- Sits in the middle of a steel tube, bore 6.64 mm, where one fibre-optic cable becomes two.
- From one end comes a single jacket, 3.0 mm across, on the axis. From the other come two, also 3.0, touching side by side, with folded yarn between them. All three must be stopped and centred.
- Eight loose glass fibres cross from the one jacket to the two, four to each, and may not bend tighter than 30 mm.
- Epoxy is poured into the tube from each end in turn, and none may reach the loose fibres.
- The tube is 36 mm long; leave at least 6 mm at each end for epoxy.
- Pushed in by hand, 50,000 a year.

The bend limit sets the length. Each fibre moves 1.5 mm sideways. Held straight at both ends, it bends tightest there, and a 30 mm radius needs a length of at least √(6 × 30 × 1.5) = 16.4 mm. I make the duct 17 mm, for 32 mm.

The duct starts 1.6 mm round and widens to an oval 4.9 × 1.9. Both ends are smaller than the jackets, so the jackets stop on shoulders at the bottom of sockets 1.5 mm deep. That makes 20 mm overall and leaves 8 mm for epoxy at each end.

The socket for the pair has a bridge between its two rounds for the yarn, which has to fill it, or epoxy could seep through to the duct. Even a full bridge is no dam: it is 1.9 mm high like the duct and opens straight into it, and yarn wicks liquid epoxy. So the guide alone does not keep epoxy off the fibres at the pair's end, and I have the yarn sealed before the pour. A bead laid over the yarn is not enough, as the yarn runs on into the pour and would wick beneath it. Before the pair goes in, non-sag epoxy is worked right through the yarn over the 1 mm that will lie just outside the socket. Once the pair is home, a bead of the same epoxy 1 mm deep is laid by needle over the socket's mouth, and all of it sets before that end is poured. That leaves 7 mm for the pour, and costs each cable one more wait for epoxy to set.

Soft TPE seals without an extra ring: two lands, 6.74 across, are squeezed 0.05 mm a side in the bore. Between them the body drops to 6.0, so only the lands rub on the way in. Two cores form the inside; the one for the duct and the pair's socket shuts on the pin for the single one.

The part in CadQuery (millimetres):

```python
"""Fibre guide. It stops and centres the three jackets, and its two lands dam the potting off the fibres."""

import cadquery as cq

CABLE_D = 3.0
PLAY = 0.2
CORNER = 0.3
TUBE_D, TUBE_WALL, LEG_PITCH = 7.14, 0.25, CABLE_D  # 9/32 inch tube
DUCT_L, SOCKET_L, DUCT_D, DUCT_H = 17.0, 1.5, 1.6, 1.9  # fibre guide
LAND_L, LAND_BITE, GUIDE_WAIST = 2.5, 0.1, 6.0
TUBE_BORE, GUIDE_END = TUBE_D - 2 * TUBE_WALL, DUCT_L / 2 + SOCKET_L


def across(x):
    return cq.Workplane("YZ", origin=(x, 0, 0))


def legs():
    """Both jackets side by side, with folded yarn between them, which is sealed just outside the socket before the pour."""
    return (
        cq.Sketch()
        .rect(LEG_PITCH, DUCT_H)
        .push([(-LEG_PITCH / 2, 0), (LEG_PITCH / 2, 0)])
        .circle(CABLE_D / 2)
        .reset()
        .clean()
    )


def turned(outline):
    """A round solid from (x, diameter) points."""
    points = [(outline[0][0], 0), *[(x, d / 2) for x, d in outline], (outline[-1][0], 0)]
    return cq.Workplane("XY").polyline(points).close().revolve(360, (0, 0, 0), (1, 0, 0))


def guide_bore():
    """A socket for the trunk, a duct in which the fibres part at a radius over 30, and a socket for the legs."""
    y, z = LEG_PITCH / 2, DUCT_H / 2
    trunk_socket = across(-GUIDE_END).circle(CABLE_D / 2).extrude(SOCKET_L)
    duct = (
        across(-DUCT_L / 2)
        .circle(DUCT_D / 2)
        .workplane(offset=DUCT_L)
        .moveTo(y, z)
        .lineTo(-y, z)
        .threePointArc((-y - z, 0), (-y, -z))
        .lineTo(y, -z)
        .threePointArc((y + z, 0), (y, z))
        .close()
        .loft()
    )
    leg_socket = across(DUCT_L / 2).placeSketch(legs()).extrude(SOCKET_L)
    return trunk_socket.union(duct).union(leg_socket)


land = TUBE_BORE + LAND_BITE
half = [(GUIDE_END - LAND_L - SOCKET_L, GUIDE_WAIST), (GUIDE_END - LAND_L, land), (GUIDE_END - CORNER, land), (GUIDE_END, land - PLAY)]
guide = turned([(-x, d) for x, d in half[::-1]] + half).cut(guide_bore())

result = guide
```
